- Holds the middle of a hood's rear edge down to a hull, by one M5 screw driven from outside. The hood's sides have their own screws.
- Datum: the top edge of the hull's tail plate, outer face, on the centre line.
- The tail plate is 3.04 thick and falls rearward at 43° to the horizontal. Only 16 of it remains below that edge before a large window, and a notch 42 wide and 3 deep lets the part through.
- The hood's rear sheet is 1.9 thick and falls at 71°. Its screw hole lies 6.2 forward of the datum and 17.3 above it.
- Load: shaking of the sheet and a hand's pull, say 200 N.
- Rain and hose water; no access to the back of the screw once the hood is on.
- 40 a year.

The screw needs a captive thread, since nobody can hold a nut behind it. A strip of 3.04 mm S235, 40 mm wide, therefore carries an M5 clinch nut. It is laser-cut and bent once.

One leg lies flat against the inside of the hood's sheet, the other against the underside of the tail plate. The bend is the difference of the two slopes, 71 - 43 = 28°. At 40 mm wide the strip passes the 42 mm notch with 1 mm on each side.

The upper leg ends 12 mm above the screw, which leaves 8.8 mm of metal beyond the nut's 6.4 mm hole. The lower leg is 24 mm long. It reaches about 9 mm past the tail plate's land into the window, so a fillet weld can run along the window's edge, where the torch has room.

The part in CadQuery (millimetres):

```python
"""Hood tab. x runs to the robot's tail, y to its right and z up; the datum, the tail plate's top edge, lies at x = 1595, y = 0, z = 745."""

import cadquery as cq

T_COVER = 1.9
T_DECK = 3.04
BEND = 4
CLINCH = 6.4  # self-clinching M5 nut: the hole in the sheet
TAIL_X, SHOULDER_Z, TAIL_Z = 1745, 745, 605
HOOD_LINE = [(1497, 1030), (1594, SHOULDER_Z + 2)]
TAIL_LINE = [(1595, SHOULDER_Z), (TAIL_X, TAIL_Z)]


def slope(line, t):
    """The inner face of a sheet t thick: drawn along the line and across the robot."""
    (x0, z0), (x1, z1) = line
    normal = cq.Vector(z0 - z1, 0, x1 - x0).normalized()
    return cq.Plane(cq.Vector(x0, 0, z0) - normal * t, cq.Vector(x1 - x0, 0, z1 - z0), normal)


HOOD_TAIL_SCREW, HOOD_TAB_W = [(283, 0)], 40  # down the hood's rear face; the tab that takes it is welded under the tail plate's edge

hood, tail = slope(HOOD_LINE, T_COVER), slope(TAIL_LINE, T_DECK)
top = hood.origin + hood.xDir * (HOOD_TAIL_SCREW[0][0] - 12)
knee = top + hood.xDir * ((tail.origin - top).dot(tail.zDir) / hood.xDir.dot(tail.zDir))
end = knee + tail.xDir * 24

# The tab's other face, T_DECK further in
top_in = top - hood.zDir * T_DECK
knee_in = knee - (hood.zDir + tail.zDir) * (T_DECK / (1 + hood.zDir.dot(tail.zDir)))
end_in = end - tail.zDir * T_DECK

tab = (
    cq.Workplane("XZ")
    .polyline([(p.x, p.z) for p in (top, knee, end, end_in, knee_in, top_in)])
    .close()
    .extrude(HOOD_TAB_W / 2, both=True)
    .edges(cq.selectors.NearestToPointSelector(knee.toTuple()))
    .fillet(BEND)
    .edges(cq.selectors.NearestToPointSelector(knee_in.toTuple()))
    .fillet(BEND + T_DECK)
)
tab = tab.cut(cq.Workplane(hood).pushPoints(HOOD_TAIL_SCREW).circle(CLINCH / 2).extrude(-(T_DECK + 1)))

result = tab
```
